Design the upright that holds an ultrasonic module on the turning head of a small robot car. The module must pull out by hand, because it hides a screw that has to be reached for service.

The module weighs 9 g. Its board is 45 x 20 mm, with two round cans 16 mm across, 12 mm high and 26 mm apart; the board stays 4 mm behind the upright. The cans' axes are level, 30 mm above the plate on which the upright stands. The board has 2.2 mm corner holes at 41 x 16.5 mm.

That base plate is 3 mm thick, with two slots of 5.3 x 3.3 mm centred 8 mm either side of the middle. Between them an M2 screw comes up 8.5 mm above the base plate, to draw the upright down. Nothing may stick out under the base plate.

Classroom use, 1,000 a year, no moulds.

Since the module has to come out by hand, the plate grips its cans and uses no screws. Each eye is 16.3 mm round, with flats above and below 15.85 mm apart, so they press on a 16 mm can by 0.15 mm. A six-sided window joins the two eyes into one opening, and the thin rail above it can spring. The grip, about 8 N by estimate, is still to be tested.

The face is 48 x 24 mm on a neck 21 mm wide. The neck flares out under the face, with a 2.5 mm radius where it meets the sprung frame, because a sharp corner there could start a crack.

Two tabs, 5 mm wide, enter the slots and stop 0.3 mm short of the base plate's underside. A T slot takes the M2 screw and a nut; it is 10.5 mm deep, 2 mm more than the screw reaches.

All of this is flat, so it is laser-cut from 3 mm acrylic. Four holes repeat the board's corner pattern.

CAD program (build123d, mm):

```python
"""Sensor plate. Stands in the base plate on two tabs; the origin is on the edge between them. Drawn lying flat: y is up, and its back is on z = 0. The ultrasonic module is pushed into its eyes from behind."""

from build123d import *

SHEET = 3
M2_BORE = 2.2
M2_HOLE = 2.4
SLOT_PLAY = 0.3  # of a tab in its slot
FACE_W, FACE_H, FACE_R, NECK_W, NECK_FLARE, EYE_Z, HEAD_TAB_W = 48, 24, 2.5, 21, 2.5, 30, 5
CRYSTAL_WINDOW = [(9, 0), (5.5, 9.2), (-5.5, 9.2), (-9, 0), (-5.5, -9.2), (5.5, -9.2)]
T_SLOT_DEPTH, NUT_SLOT, NUT_Z = 10.5, (4.1, 1.8), 3
EYE_D = 16
EYE_PITCH = 26
EYE_GRIP = 0.15  # two flats in each eye; the plate's open frame springs by this much, and presses on each can with 8 N
CHIN_R = 2.5  # where the sprung frame meets the neck's flare
SONAR_HOLES = (41, 16.5)
CUT = Mode.SUBTRACT


def row(count, pitch, y=0):
    return [((k - (count - 1) / 2) * pitch, y) for k in range(count)]


def both_sides(points):
    return [(side * x, y) for x, y in points for side in (1, -1)]


def corners_at(sketch, *points):
    return [sketch.vertices().sort_by_distance((x, y, 0))[0] for x, y in points]


def flatted(d, across):
    """A circle with two flats: the shape of the eyes."""
    with BuildSketch() as section:
        Circle(d / 2)
        Rectangle(across, d + 1, mode=Mode.INTERSECT)
    return section.sketch


chin, neck = EYE_Z - FACE_H / 2, NECK_W / 2
with BuildPart() as plate:
    with BuildSketch() as outline:
        with Locations((0, EYE_Z)):
            RectangleRounded(FACE_W, FACE_H, FACE_R)
        Polygon((-neck, 0), (neck, 0), (neck, chin - NECK_FLARE), (neck + NECK_FLARE, chin), (-neck - NECK_FLARE, chin), (-neck, chin - NECK_FLARE), align=None)
        fillet(corners_at(outline, *both_sides([(neck + NECK_FLARE, chin)])), CHIN_R)
        with Locations(*row(2, NECK_W - HEAD_TAB_W, (SLOT_PLAY - SHEET) / 2)):
            Rectangle(HEAD_TAB_W, SHEET - SLOT_PLAY)
        with Locations((0, EYE_Z)):
            Polygon(*CRYSTAL_WINDOW, align=None, mode=CUT)
            with Locations(*row(2, EYE_PITCH)):
                add(flatted(EYE_D + SLOT_PLAY, EYE_D - EYE_GRIP), rotation=90, mode=CUT)
            with GridLocations(*SONAR_HOLES, 2, 2):
                Circle(M2_HOLE / 2, mode=CUT)
        with Locations((0, T_SLOT_DEPTH / 2)):  # T slot for an M2 screw and its nut
            Rectangle(M2_BORE, T_SLOT_DEPTH, mode=CUT)
        with Locations((0, NUT_Z + NUT_SLOT[1] / 2)):
            Rectangle(*NUT_SLOT, mode=CUT)
    extrude(amount=SHEET)

result = plate.part
```
